- This part holds the condenser fan of a bench-top refrigerated bath and makes the fan draw its air through the fins.
- Datum: the fan's axis, which runs front to back.
- Fan, behind the part: 180 mm square, 172 mm bore, 1.5 kg. Its 4 mm thick flange has M4 clearance holes at ±76.5 mm both ways. Screws go in from the fan's side.
- Condenser end plates, in front: upright flanges from 139 to 157 mm on either side of the axis, with M4 threads at ±150 mm across and ±70 mm up and down.
- Fins: 38 mm in front of the part, about 275 mm wide and 230 mm high.
- Room: 238.8 mm between base and shelf, equally above and below the axis. Refrigerant pipes pass 170 mm to one side.
- Room air at 5 to 30 °C; steady fan vibration.
- 2,000 a year.

Air takes the easiest way, so the space between fan and fins must be closed except for the fan's own bore. A flat sheet does this, because the end plates hold it along both sides. It is turret-punched from 1.2 mm galvanised steel and needs no folding.

- **Outline:** 314 × 236.8 mm. The width reaches the outer edges of the end-plate flanges. The height leaves 1 mm at base and shelf, so the sheet goes in without jamming.
- **Opening:** 172 mm, equal to the fan's bore, so no edge stands in the stream.
- **Fan fixing:** four extruded collars tapped M4 on a 153 mm square. Sheet and collar give 2.4 mm of thread, against 1.2 mm in the bare sheet. Nobody has to hold a nut in the closed space by the fins.
- **Plate fixing:** four 4.8 mm clearance holes match the threads in the end plates.

The part in build123d (millimetres):

```python
"""Fan shroud."""

from build123d import *

X, Y, Z = Vector(1, 0, 0), Vector(0, 1, 0), Vector(0, 0, 1)
BOTH = (-1, 1)
UP = (Align.CENTER, Align.CENTER, Align.MIN)
T, HEAVY = 1.2, 1.5  # sheet gauges
M4_CLEAR, COLLAR_H, FLANGE = 4.8, 1.2, 18
DECK_Z = 492
FOOT_H = 13
FLOOR_Z = FOOT_H + HEAVY
TANK_H = 200
TANK_T = 1
SPACER_H = 2
LINER_T = 16
FOAM_T = 17
TANK_Z = DECK_Z - T - SPACER_H
LINER_Z = TANK_Z - TANK_H - TANK_T - LINER_T
SHELF_Z = LINER_Z - FOAM_T
CORE_Y = 139
CORE_H = SHELF_Z - HEAVY - FLOOR_Z
CORE_Z = FLOOR_Z + CORE_H / 2
SHROUD_X = 105
FAN_BORE = 172
SHROUD_AT = Vector(SHROUD_X - T, 0, CORE_Z)
SHROUD_SCREWS = [(SHROUD_AT + (0, s * (CORE_Y + 11), 70 * k), -X) for s in BOTH for k in BOTH]
FAN_SCREWS = [(SHROUD_AT + (0, 76.5 * s, 76.5 * k), -X) for s in BOTH for k in BOTH]


def places(spots, out=0):
    return [Plane(Vector(p) + way * out, z_dir=way).location for p, way in spots]


def pegs(spots, d, start, end, mode=Mode.ADD):
    with Locations(*places(spots, start)):
        Cylinder(d / 2, end - start, align=UP, mode=mode)


def holes(spots, d=M4_CLEAR, start=-3, end=3):
    pegs(spots, d, start, end, Mode.SUBTRACT)


def collars(spots, t, under=0):
    """Extruded collars, tapped M4, in a sheet whose near face lies so far under the given spots."""
    pegs(spots, 4 + t, -under - t - COLLAR_H, -under)
    holes(spots, 4, -under - t - COLLAR_H, -under)


def flange(a, b, height, t, r, lap=0):
    """A bend and its leg on the edge a-b of a sheet that lies to the left of it."""
    edge = Vector(b) - Vector(a)
    section = Plane(Vector(a), edge.cross(Z), -edge)
    with BuildPart() as p:
        with BuildSketch(section), Locations((0, r + t)):
            Circle(r + t)
            Circle(r, mode=Mode.SUBTRACT)
            Rectangle(r + t, r + t, align=(Align.MIN, Align.MAX), mode=Mode.INTERSECT)
        extrude(amount=-edge.length)
        with BuildSketch(section.offset(lap)), Locations((r, r + t)):
            Rectangle(t, height - r - t, align=Align.MIN)
        extrude(amount=-edge.length - 2 * lap)
    return p.part


def tray(length, width, t, walls, up=Z, r=None, lap=0):
    """A folded sheet by its outside sizes; walls are the heights at its -y, +x, +y and -x edges."""
    r = r or t
    y0, x1, y1, x0 = (half - (r + t if h else 0) for half, h in zip((width / 2, length / 2) * 2, walls))
    corners = [(-x0, -y0), (x1, -y0), (x1, y1), (-x0, y1)]
    with BuildPart() as p:
        with BuildSketch():
            Polygon(*corners, align=None)
        extrude(amount=t)
        for k, h in enumerate(walls):
            if h:
                add(flange(corners[k], corners[(k + 1) % 4], h, t, r, lap))
    return Plane((0, 0, 0), Y if up.X else X, up) * p.part


def axis(way=Z, at=(0, 0, 0)):
    return [(Vector(at), way)]


with BuildPart() as p:
    add(tray(2 * (CORE_Y + FLANGE), CORE_H - 2, T, [0] * 4, X))
    holes(axis(X), FAN_BORE)
    with Locations(-SHROUD_AT):
        holes(SHROUD_SCREWS)
        collars(FAN_SCREWS, T)

result = p.part
```
